- A pawl's nose holds the main shaft of a 12 kV switch closed by bearing on this roller. When a fuse blows, a striker with only 0.5 J has to move the nose off it.
- The roller sits in a slot in a toothed wheel on the shaft. From the shaft's axis: roller axis at 24.5 mm, slot floor at 16 mm. The slot is 12.3 mm wide.
- It turns on a fixed 8 mm hardened pin, through a dry bush 10 mm outside and 12 mm long that is pressed into it.
- The tooth's ears reach 6.5 mm ahead of the roller's axis. The pawl must touch the roller only.
- The nose is a hardened arc of 27 mm radius, wider than the slot.
- Load: 31 N m on the shaft, so 31 / 0.0245 = 1,270 N at rest. Each closing strikes it with an estimated 10 kN.
- 2,000 operations, no regular greasing; 2,000 a year.

Two demands shape this roller: it must free the latch with little effort, and it must survive a hard blow on a short line of contact.

- **Diameter 16 mm:** it stands about 1.5 mm proud of the ears and clears the slot's floor by 0.5 mm. Being twice the pin's diameter, it also halves the bush's drag as felt at the rim.
- **Width 12 mm:** this leaves 0.3 mm of side play in the slot and carries the bush over 11 mm, all but the lead-ins at its ends. The blow puts 10,000 / (8 x 11) = 114 MPa on the bush.
- **Surface:** 10 kN on an 11.4 mm line between radii of 8 and 27 mm gives a contact pressure of about 2.3 GPa. Soft steel would dent, so the roller is turned from 16MnCr5 and case-hardened to 58 HRC. The 3 mm wall keeps a tough core.
- **Grinding:** rim and bore are ground after hardening, so that the roller runs true and the bush gets an accurate press fit.
- **Lead-ins:** the bush comes a few hundredths of a millimetre larger than its bore, and sharp, hardened ends would shave it as it is pressed in. So each end of the bore opens to 10.36 mm, by a lead-in 0.5 mm long at 20 degrees, measured after grinding.

CAD program (OpenSCAD, mm):

```openscad
// Pawl roller.

$fn = 96;

ROLLER_D = 16;
ROLLER_W = 12;
ROLLER_BUSH_D = 10;

// A round piece along z with a bore. Its outer edges are chamfered by lead; each end of the bore has a lead-in for a bush, as long as mouth and at 20 degrees.
module ring(outside, inside, length, lead = 0.3, mouth = 0.5) {
    flare = mouth * tan(20);
    rotate_extrude()
        polygon([
            [outside / 2 - lead, 0],
            [outside / 2, lead],
            [outside / 2, length - lead],
            [outside / 2 - lead, length],
            [inside / 2 + flare, length],
            [inside / 2, length - mouth],
            [inside / 2, mouth],
            [inside / 2 + flare, 0]
        ]);
}

// It rolls off the pawl's nose, so that a fuse's striker can free the latch. The pawl takes it up with a blow of 10 kN: 114 MPa on its bush, 2.3 GPa on its rim
module pawl_roller() {
    ring(ROLLER_D, ROLLER_BUSH_D, ROLLER_W);
}

pawl_roller();
```
